- Leads cooling water through the underside of a vacuum pump's aluminium body, close round the ball bearing. A groove will be cut to suit it and filled with heat-conducting epoxy.
- Datum: the pump's axis and the body's underside.
- Ends: two stainless steel water ports at x = ±16 mm, 9.6 mm up, facing +y. Each has a socket of 8 mm bore from y = 98 to 104 mm, to be welded.
- Keep clear of the bearing's recess (36 mm radius), a wiring pocket that starts 62 mm from the axis on the −y side, and oil passages from 16.5 mm up.
- Water: 100 l/h at 15–35 °C, up to 6 bar. At worst it takes up the pump's full 1,350 W.
- Apart from the two welds, no joint may lie under the pump, where a leak could reach the electronics.
- Quantity: 600 a year.

A single bent tube has joints only at its two ends, out at the ports. Stainless steel 304 resists the water and welds to ports of the same kind.

The tube measures 7.94 mm outside, to enter the 8 mm sockets, with a 0.9 mm wall. At 6 bar the wall carries 0.6 × 3.07 / 0.9 = 2 MPa. Water runs through the 6.14 mm bore at about 0.9 m/s. Even the full 1,350 W would warm it by only 1,350 / (0.0278 × 4,190) = 12 K.

The half circle round the bearing has a radius of 46 mm. Its inner side passes 6 mm from the bearing's recess, and its outer side 12 mm from the wiring pocket. Two 45° bends on each side bring the legs in to 32 mm apart. They all have a radius of 20 mm, two and a half diameters, so one bending tool makes them. The whole loop lies in one plane, below the oil passages.

The model, in OpenSCAD:

```openscad
// Cooling tube. The origin is on the pump's axis, at the height of the tube's
// centre line: 9.6 mm above the body's underside.

$fn = 96;

TUBE_D = 7.94;
TUBE_WALL = 0.9;
LOOP_R = 46;
BEND_R = 20;
LEG_X = 16;
KNEE_Y = 30;
TUBE_END = 104;

ARC_STEP = 1.5; // degrees between sections in a bend
BEND_TANGENT = BEND_R * tan(45 / 2);

// Each station is [x, y, angle of the section's outward direction].
// A negative radius puts the bend's centre on the outward side.
function arc_path(c, r, from, to) =
    let (n = ceil(abs(to - from) / ARC_STEP))
    [for (i = [0:n])
        let (a = from + (to - from) * i / n)
        [c[0] + r * cos(a), c[1] + r * sin(a), a]];

function cooling_path() =
    let (
        leg = concat(
            [[LEG_X, TUBE_END, 0]],
            arc_path([LEG_X + BEND_R, KNEE_Y + LOOP_R - LEG_X + BEND_TANGENT], -BEND_R, 0, 45),
            arc_path([LOOP_R - BEND_R, KNEE_Y - BEND_TANGENT], BEND_R, 45, 0)
        ),
        mirrored_leg = [for (i = [len(leg) - 1:-1:0])
            [-leg[i][0], leg[i][1], -180 - leg[i][2]]]
    )
    concat(leg, arc_path([0, 0], LOOP_R, 0, -180), mirrored_leg);

function quad(a, b, c, d) = [[a, b, c], [a, c, d]];

module sweep_tube(path, d, wall) {
    n = $fn;
    last = len(path) - 1;

    // outer circle, then inner circle, at every station
    points = [
        for (p = path, r = [d / 2, d / 2 - wall], j = [0:n - 1])
            let (t = 360 * j / n)
            [p[0] + r * cos(t) * cos(p[2]),
             p[1] + r * cos(t) * sin(p[2]),
             r * sin(t)]
    ];

    outside = [
        for (i = [0:last - 1], j = [0:n - 1])
            let (k = (j + 1) % n, s = 2 * n * i, e = s + 2 * n)
            each quad(s + j, e + j, e + k, s + k)
    ];
    bore = [
        for (i = [0:last - 1], j = [0:n - 1])
            let (k = (j + 1) % n, s = 2 * n * i + n, e = s + 2 * n)
            each quad(s + j, s + k, e + k, e + j)
    ];
    start_face = [
        for (j = [0:n - 1])
            let (k = (j + 1) % n)
            each quad(j, k, n + k, n + j)
    ];
    end_face = [
        for (j = [0:n - 1])
            let (k = (j + 1) % n, s = 2 * n * last)
            each quad(s + j, s + n + j, s + n + k, s + k)
    ];

    polyhedron(points, concat(outside, bore, start_face, end_face), convexity = 8);
}

sweep_tube(cooling_path(), TUBE_D, TUBE_WALL);
```
